- Job: carries the wheel and hairspring that keep a dial indicator's gear train loaded to one side, so that backlash doesn't show.
- Runs between two ruby jewels, 2.0 across, 0.6 thick, with 0.70 holes. Their facing surfaces are 2.6 mm apart; the rear one is the datum.
- Wheel: brass, 0.6 thick, 1.2 bore, rear face 0.4 mm above the datum.
- Hairspring collet: brass, 1.4 long, 1.2 bore, directly on top of the wheel.
- A dial closes the space 0.4 mm beyond the front jewel.
- Motion: up to 2.4 turns each way at every measurement. Spring torque up to 0.02 N mm, so friction counts for more than strength.
- 10,000 a year; pivots oiled, spring dry.

Friction against a spring of 0.02 N mm sets the priorities: small, hard, smooth pivots. They are 0.69 mm, ground after hardening, in 420 stainless, which runs well on ruby. Each is 0.8 long and ends 0.15 mm beyond its jewel, clear of the dial.

The shoulders leave 0.05 mm of end play at each jewel. At the rear the shoulder is a collar 1.9 mm across. It is smaller than the jewel, so it can only rub on ruby and never on the brass around it.

That collar ends 0.4 mm above the datum and sets the wheel's height. Above it a single 1.22 mm seat, 2.15 long, takes both wheel and collet with 0.02 mm of press. Together they need 2.0, so the collet stays 0.15 mm below the front shoulder. Both go on from the same end, against one stop, and the arbor needs no teeth.

The part in CadQuery (millimetres):

```python
"""Take-up arbor. z runs to the front; the datum, the rear jewel's facing surface, is at z = 4.2 (BRIDGE_TOP)."""

import cadquery as cq

PRESS = 0.02

SHEET = 1
PLATE_Z = 6.8
BRIDGE_Z = 3.2
JEWEL_BORE = 0.7
BRIDGE_TOP = BRIDGE_Z + SHEET
WHEEL_BORE = 1.2
LOWER_Z = 4.6
PIVOT_D, PIVOT_L, SHAKE, SEAT_D, COLLAR_D = JEWEL_BORE - 0.01, 0.8, 0.05, WHEEL_BORE + PRESS, 1.9


def steps(floor, roof, body):
    """An arbor between two jewels, as (diameter, from, to). body lists (diameter, from) above the first length."""
    marks = [(PIVOT_D, floor + SHAKE - PIVOT_L), *[(d, floor + SHAKE if z is None else z) for d, z in body], (PIVOT_D, roof - SHAKE)]
    tops = [z for _, z in marks[1:]] + [roof - SHAKE + PIVOT_L]
    return [(d, z, top) for (d, z), top in zip(marks, tops)]


TAKE_UP_ARBOR = steps(BRIDGE_TOP, PLATE_Z, [(COLLAR_D, None), (SEAT_D, LOWER_Z)])

shaft = cq.Workplane("XY")
for d, start, end in TAKE_UP_ARBOR:
    shaft = (
        shaft.copyWorkplane(cq.Workplane("XY", origin=(0, 0, start)))
        .circle(d / 2)
        .extrude(end - start)
    )

result = shaft
```
